The front end of a robot's cable hood must be closed, and the closure carries the driving camera. The hood is a folded U, open below, that stands on the deck: 182 mm wide and 71 mm high inside, with 5 mm radii in its upper corners. Hood and deck are aluminium 5052. From the middle of the deck line, the camera sits 39 mm up on a plate of its own, which comes off forwards with the camera on it. That plate has clearance holes for M5 screws at 78 mm to each side, 17 and 57 mm up. Behind it the camera's threaded stem, 24 mm across, and its cable reach into the hood. Plate and camera weigh well under 1 kg; hose jets strike them. We need 25 a year.

The part fills the end of the U, so its outline is the hood's inside: 182 × 71 mm with 5 mm upper corners. It is laser-cut from 5052, the weldable sheet alloy, and welded in flush with the hood's front edge and down to the deck. The weld along its sides and top is then ground flush, which leaves a flat face for the camera plate's gasket. The bead along the deck can stay: plate and gasket start 4 mm above the deck.

The thickness is 5 mm because the camera's four screws are tapped straight into it: an M5 thread gets about six turns, and no nuts have to be held inside a closed hood.

A 40 mm hole round the camera's axis passes the 24 mm stem with 8 mm to spare all round, so plate, camera and cable can be drawn out together.

CAD program (CadQuery, mm):

```python
"""Hood front, seen from behind. x = 0 is its middle, the deck line lies at y = 355, and z runs from the front face into the hood."""

import cadquery as cq

GASKET_GAP = 2
SIDES = (-1, 1)  # left, right
BOX_T = 4
HULL_T = 5
HULL_TOP = 340
RIM_T = 10
RIM_TOP = HULL_TOP + RIM_T
DECK_Z = RIM_TOP + GASKET_GAP
DECK_T = 3
HOOD_X = 95
HOOD_TOP = 430
HOOD_R = 5
CAMERA_Z = 394
CAMERA_HOLES = [(s * 78, z) for s in SIDES for z in (372, 412)]

low = DECK_Z + DECK_T
top = HOOD_TOP - BOX_T

front = (
    cq.Workplane("XY")
    .center(0, (low + top) / 2)
    .rect(2 * (HOOD_X - BOX_T), top - low)
    .extrude(HULL_T)
    .edges("|Z and >Y")
    .fillet(HOOD_R)
)
front = front.faces(">Z").workplane(origin=(0, 0, HULL_T)).pushPoints([(0, CAMERA_Z)]).hole(40)
front = front.faces(">Z").workplane(origin=(0, 0, HULL_T)).pushPoints(CAMERA_HOLES).hole(5)

result = front
```
